A brace's elbow gearbox must sit in line with the joint's bearing before its screws are tightened. This part does that, and also keeps the bearing down in its housing. Heights count from the bearing's upper face.

- Bearing outer ring: 26 mm outside. Only this ring may be touched.
- Housing bore: 26.5 mm, from −0.2 to 4.8.
- A circlip turns just above the bearing, up to 1.1 high and 23.8 mm across its ears. The hub's end reaches 1.9.
- Gearbox boss: 19 mm across, from 2.3 up to the gearbox's face at 6.8.
- Two round seats on that face, 6 mm across and 14.6 mm from the axis, stand down to 4.8.
- Outward load on the bearing: 30 N.
- 3,000 a year.

Everything here is round and on one axis, and the two fits must be true to each other. So the ring is turned, bored and parted from 6061 bar in one chucking.

Outside it is 26.53 mm, a 0.03 press in the housing, which holds the bearing against 30 N. The lower 2.3 mm is bored out to 24.2. That clears the circlip's ears and leaves a narrow rim which touches only the bearing's outer ring. Above it the bore is 19.1, so the gearbox's boss slides in with 0.1 of play.

The gearbox's two seats would hit a full-width ring, since they come in to 11.6 mm from the axis. The wide part therefore stops at 4.5, which is 0.3 below them. Only a collar of 21.5 mm goes on to 6.5, 0.3 short of the gearbox's face. The gearbox thus rests on its own pads and not on this ring. Lead-ins of 0.3 start both fits.

The model, in OpenSCAD:

```openscad
// Centring ring. Pressed down onto the bearing's outer ring; its bore takes the gearbox's boss.

$fn = 96;

BOX_FACE = 59.5;  // the gearbox's face, from the arm's middle plane
BOX_PAD = 2;
BOX_BOSS_D = 19;
BOX_BOSS_H = 4.5;
SPACER_L = 8;
PLATE_OUT = BOX_FACE - BOX_PAD - SPACER_L;  // outer face of the bar that carries the housing, from the same plane
BEARING_W = 7;
HOUSING_SPIGOT_L = 4.8;
HOUSING_LIP = 1;
HOUSING_SEAT = HOUSING_LIP - HOUSING_SPIGOT_L;  // the bearing's seat, from that bar's outer face
BEARING_IN = PLATE_OUT + HOUSING_SEAT;
BEARING_TOP = BEARING_IN + BEARING_W;
CENTRING_D = 26.5;
CENTRING_RELIEF = 24.2;
CENTRING_BORE = BOX_BOSS_D + 0.1;
PRESS = 0.03;
LEAD_IN = 0.3;
CENTRING_STEP = BOX_FACE - BOX_BOSS_H - BEARING_TOP;
CENTRING_L = BOX_FACE - 0.3 - BEARING_TOP;
CENTRING_COLLAR_D = 21.5;  // only a collar passes the gearbox's shaft seats
CENTRING_SHOULDER = CENTRING_L - BOX_PAD;

outer = (CENTRING_D + PRESS) / 2;
collar = CENTRING_COLLAR_D / 2;
bore = CENTRING_BORE / 2;

rotate_extrude()
    polygon([
        [CENTRING_RELIEF / 2, 0],
        [outer - LEAD_IN, 0],
        [outer, LEAD_IN],
        [outer, CENTRING_SHOULDER],
        [collar, CENTRING_SHOULDER],
        [collar, CENTRING_L],
        [bore + LEAD_IN, CENTRING_L],
        [bore, CENTRING_L - LEAD_IN],
        [bore, CENTRING_STEP],
        [CENTRING_RELIEF / 2, CENTRING_STEP]
    ]);
```
